We need the body of a four-plunger pump that feeds a bending ram at up to 300 bar. It sits in oil, and the shaft turns at 13,000 rpm. Datum: centre of its front face, which lies on the cylinder; x rearward.

The cylinder has M5 threads at radius 25 on the diagonals, and 3 mm ports at radius 24 at 0°, 90°, 180° and 270°. The body must centre an oil case, 77 mm inside, by four bosses bored to 66 mm.

The shaft's 8 mm nose runs in a needle bearing, 12 mm across, at x = 1 to 11. Behind it a 24 mm cam ring with 1.5 mm throw occupies x = 14.3 to 24.3. It drives plungers 8 mm across and 10.5 mm long, centred at x = 19, in line with the ports. Each has a 5.6 mm spring behind it and pushes back with 1.5 kN. Delivery balls are 4 mm.

Every plunger must fill from the surrounding oil, and together they must deliver at least 0.27 cm³ a turn. 3,000 a year.

Everything that must line up is bored in one round piece, 66 mm across and 28 mm long, turned from 42CrMo4. It is nitrided, because plungers and balls would wear soft bores and seats. The bores are then honed and the seats lapped.

The cam room is 28 mm across, 0.5 mm clear of the ring's sweep. Radial bores cross it, closed outside by M10 x 1 plugs, through which plungers and springs go in.

Filling needs no inlet valves. A slot from the rear opens into each bore out to radius 22.5. The plunger's head moves between 21 and 24, so it uncovers the slot for half its stroke and delivers over the other 1.5 mm: 0.30 cm³ a turn for four. The price is a short sealing length, so the bores must be close.

Each outlet is a 2.5 mm hole that ends in a 60 degree ball seat and a 5 mm pocket. An O-ring seat round the pocket seals it to the cylinder.

The part in build123d (millimetres):

```python
"""Pump body."""

import math
from build123d import *

def polar(radius, *angles):
    return [(radius * math.cos(math.radians(a)), radius * math.sin(math.radians(a))) for a in angles]


SQUARE, DIAGONAL = (0, 90, 180, 270), (45, 135, 225, 315)
CENTRE = [(0, 0)]
PITCH = {3: 0.5, 4: 0.7, 5: 0.8, 6: 1, 8: 1.25}
FINE = 1  # pitch of the plugs' threads
ORING_SEAT, ORING_DEEP = 8, 1.15  # O-ring 5 x 1.5 in a face
PUMP_D = 66
PUMP_L = 28
PILOT_D, CAM_ROOM_X, CAM_ROOM = PUMP_D - 0.04, 14, 28
NOSE_SEAT = 1
CUP_D = 12
CUP_L = 10
PUMP_SECTION = [(0, PILOT_D, 0.5), (PUMP_L, PILOT_D, 1), (PUMP_L, CAM_ROOM, 0.5), (CAM_ROOM_X, CAM_ROOM), (CAM_ROOM_X, 16),
                (NOSE_SEAT + CUP_L, 16), (NOSE_SEAT + CUP_L, CUP_D - 0.02, 0.3), (0, CUP_D - 0.02)]
PLUNGER_X = 19
PLUNGER_D = 8
PLUG_THREAD = 7.5
INLET_R, INLET_W, INLET_L, INLET_X = 20, 5, 12, PLUNGER_X + 2  # each plunger uncovers 12 mm2, and fills under 0.2 bar
INLETS = polar(INLET_R, *SQUARE)
OUTLETS, OUTLET_D = polar(24, *SQUARE), 2.5
POCKET_D = 5
POCKET_DEEP = 8
SEAT_ANGLE = 60
SEAT_CONE = POCKET_D / 2 / math.tan(math.radians(SEAT_ANGLE / 2))
PUMP_SCREWS = polar(25, *DIAGONAL)
BASE = (Align.CENTER, Align.CENTER, Align.MIN)


def outline(points):
    """A face from corners, rounded where they have a radius."""
    face = Face(Wire.make_polygon([p[:2] for p in points]))
    for u, v, radius in (p for p in points if len(p) == 3):
        face = face.fillet_2d(radius, [face.vertices().sort_by_distance((u, v, 0))[0]])
    return face if face.normal_at().Z > 0 else -face


def chamfered(section):
    """The corners of a turned section, with its chamfers drawn out."""
    sign, corners = lambda v: (v > 1e-6) - (v < -1e-6), []
    for k, (z, d, *c) in enumerate(section):
        for zn, dn, *_ in (section[k - 1], section[(k + 1) % len(section)]) if c else ():
            along = abs(zn - z) > abs(dn - d)
            corners.append((z + along * c[0] * sign(zn - z), d + (not along) * 2 * c[0] * sign(dn - d)))
        corners += [] if c else [(z, d)]
    return corners


def turned(section, axis=Axis.X):
    face = outline([(z, d / 2) for z, d in chamfered(section)])
    revolve(face if axis == Axis.X else Plane.ZX * face, axis)


def pins(plane, places, d, length, mode=Mode.ADD):
    with Locations(*[plane.location * Pos(u, v, length / 2) for u, v in places]):
        Cylinder(d / 2, abs(length), mode=mode)


def holes(plane, places, d, depth):
    """Holes into the plane; a negative depth goes the other way."""
    pins(plane, places, d, -depth, Mode.SUBTRACT)


def tapped(plane, places, size, depth, pitch=None):
    """Blind threads, drilled two pitches deeper."""
    pitch = pitch or PITCH[size]
    holes(plane, places, size, depth)
    holes(plane, places, round(size - pitch, 1), depth + math.copysign(2 * pitch, depth))


def across(x):
    return Plane.YZ.offset(x)


with BuildPart() as body:
    turned(PUMP_SECTION)
    for y, z in polar(PUMP_D / 2, *SQUARE):
        mouth = Plane((PLUNGER_X, y, z), (1, 0, 0), (0, y, z))
        holes(mouth, CENTRE, PLUNGER_D, PUMP_D / 2)
        tapped(mouth, CENTRE, 10, PLUG_THREAD, FINE)
    with BuildSketch(across(INLET_X)), PolarLocations(INLET_R, len(INLETS)):
        SlotOverall(INLET_L, INLET_W, rotation=90)
    extrude(amount=PUMP_L - INLET_X, mode=Mode.SUBTRACT)
    holes(across(PUMP_L), PUMP_SCREWS, 5.5, PUMP_L)
    holes(across(0), OUTLETS, OUTLET_D, -PLUNGER_X)
    holes(across(0), OUTLETS, POCKET_D, -POCKET_DEEP)
    with Locations(across(POCKET_DEEP)), Locations(*OUTLETS):  # ball seats
        Cone(POCKET_D / 2, 0, SEAT_CONE, align=BASE, mode=Mode.SUBTRACT)
    holes(across(0), OUTLETS, ORING_SEAT, -ORING_DEEP)

result = body.part
```
